Background: a robot arm stands on a shelf that is bolted to the end of a cabinet. Two uprights inside that wall take the shelf's lower bolts.

What it must do:
- Stand between two cross rails 746 mm apart, welded to both. The rails are 80 mm deep, and everything is flush at the outside.
- Take one M10 bolt, level, on its centre line, 612 mm above its lower end. A spacer sleeve 16 mm across comes in from the cabinet's side and bears on the inside of the outer wall.
- Carry 1.9 kN at that bolt, inward or outward, when the arm stops hard at full stretch.
- Bend as little as possible: movement at the bolt appears about nine times larger at the arm's hand.

Quantity: 240 a year.

Stiffness decides here. The bolt loads the upright 134 mm below its upper end, so depth in the bolt's direction counts. An 80 x 40 x 2 tube, with its long side pointing into the cabinet, gives by F a² b² / 3EIL about 0.07 mm at 1.9 kN. A 40 x 40 tube of the same wall would give 0.39 mm, more than 3 mm at the hand.

Stress follows easily: the moment at the bolt is about 209 N m, and with both holes taken off the section that is 30 MPa. Plain S235 will do.

The outer wall has an 11 mm hole for the bolt; the inner wall has 16.5 mm, so that the sleeve passes it and rests on the outer wall. The bolt then clamps the sleeve and doesn't squeeze the tube flat. The tube is sawn to 746 mm and drilled in a jig before welding. The 80 mm depth also matches the cross rails, so both ends are fully supported.

CAD program (build123d, mm):

```python
"""Upright, drawn lying along x: +x is up, +z is toward the outside. The origin is at half length, 20 mm inside the outer face."""

from build123d import *

CLEAR = {2.5: 2.9, 3: 3.4, 4: 4.5, 5: 5.5, 6: 6.6, 8: 9, 10: 11}
FRAME_LOW = 88
FRAME_TOP = 914
SECTION = 40
SECTION_R = 4
STAND_DEPTH = 80
SECTION_WALL = 2
INNER_Z = (FRAME_LOW + SECTION, FRAME_TOP - SECTION)
RIVET_NUT, SLEEVE = (7, 11.5), 16  # rivet nut (this tube has none): hole and length; spacer sleeve: outside diameter
SHELF_BOLT = 10
SHELF_BOLT_Z = (740, 888)
UNDER = (Align.CENTER, Align.CENTER, Align.MAX)


def drilled(d, depth):
    Cylinder(d / 2, depth, align=UNDER, mode=Mode.SUBTRACT)


def facing_down(z):
    return Location((0, 0, z), (180, 0, 0))


def box_section(w, h, wall, centre):
    with BuildSketch(Plane.YZ) as sketch, Locations(centre):
        RectangleRounded(w, h, SECTION_R)
        RectangleRounded(w - 2 * wall, h - 2 * wall, SECTION_R - wall, mode=Mode.SUBTRACT)
    return sketch.sketch


def wall_seats(side, spots):
    """Places on one wall of a tube that lies along x; spots are (along, across)."""
    turn = {"top": 0, "outer": 90, "under": 180, "inner": -90}[side]
    return [Rot(turn, 0, 0) * Pos(x, y, SECTION / 2) for x, y in spots]


POST_LENGTH, POST_MIDDLE = INNER_Z[1] - INNER_Z[0], sum(INNER_Z) / 2
STAND_SHIFT = (STAND_DEPTH - SECTION) / 2  # the deep tubes lie flush with the frame's outside
width = SECTION
wall = SECTION_WALL
half_length = POST_LENGTH / 2
nuts = ()
bolts = wall_seats("top", [(SHELF_BOLT_Z[0] - POST_MIDDLE, 0)])
height = STAND_DEPTH
centre = (0, -STAND_SHIFT)

with BuildPart() as part:
    extrude(box_section(width, height, wall, centre), half_length, both=True)
    for seats, d in ((nuts, RIVET_NUT[0]), (bolts, CLEAR[SHELF_BOLT]), ([at * facing_down(-max(width, height)) for at in bolts], SLEEVE + 0.5)):
        if seats:
            with Locations(seats):
                drilled(d, wall + 1)

result = part.part
```
